Where a 600 V switch contact opens, three steel plates draw in the arc and split it. This part holds them.

- It drops into a moulded pocket 24.4 mm wide, 17.8 deep and 28.5 high; a lid closes the top.
- The plates are 20 wide, 16 deep and 1 thick, with a notch 10 wide that opens toward the contact. They slide in from that side.
- A contact blade, 2 mm thick, moves up and down in the notches. The fixed contact's tips are 1 above the pocket's floor; the open blade stops 11 above it.
- The plates must be insulated from each other, and gas must be able to rise behind them to a vent in the lid.
- Arc heat; no tracking.
- Moulds open in one straight pull, without slides.

Each switch has six, so 18,000 are needed a year.

Arc heat and tracking rule out common thermoplastics, so the part is BMC, compression moulded in one piece.

It is moulded lying on its back. The plate grooves then run along the mould's opening direction and need no slides, only draft. Two cheeks, each 4 mm thick and 24 mm over both, carry grooves about 2 mm deep. A bridge at the foot ties them together. Everything between them is left open for the arc and the gas.

The grooves are 5.5, 9.5 and 13.5 mm up. The first two plates lie in the open gap, and the third just above the blade's edge. Each groove is 1.15 mm wide for a 1 mm plate.

The grooves stop 1.4 mm short of the back, which leaves a passage behind the plates for the gas. The cheeks are 28.2 mm high, so the lid holds the part with 0.3 mm of play.

The model, in CadQuery:

```python
"""Arc chute. Drawn on its back. Two insulating cheeks hold the splitter plates apart; the gas rises behind them."""

import math

import cadquery as cq

HEAD_H = 56.5
CHUTE_Z, CHUTE_W, CHUTE_Y, CHUTE_BACK = 28, 24, (15, 32.4), 1.4
SPLITTER_T, SPLITTER_W, SPLITTERS = 1, 20, (5.5, 9.5, 13.5)  # heights in the chute
DRAFT = 1

depth, height = CHUTE_Y[1] - CHUTE_Y[0], HEAD_H - CHUTE_Z - 0.3
chute = (
    cq.Workplane("XY")
    .pushPoints([(-(CHUTE_W - 4) / 2, 0), ((CHUTE_W - 4) / 2, 0)])
    .rect(4, height, centered=(True, False))
    .extrude(depth, taper=DRAFT / 2)
)
bridge = (
    cq.Workplane("XY")
    .rect(SPLITTER_W, 3.5, centered=(True, False))
    .extrude(CHUTE_BACK + 3, taper=DRAFT / 2)
)
chute = chute.union(bridge)

# splitter slots, widening towards the open side
slot_w, slot_t = SPLITTER_W + 0.2, SPLITTER_T + 0.15
spread = 2 * depth * math.tan(math.radians(DRAFT / 2))
slot = (
    cq.Workplane("XY", origin=(0, 0, CHUTE_BACK))
    .rect(slot_w, slot_t)
    .workplane(offset=depth)
    .rect(slot_w + spread, slot_t + spread)
    .loft(combine=False)
)
for y in SPLITTERS:
    chute = chute.cut(slot.translate((0, y, 0)))

result = chute
```
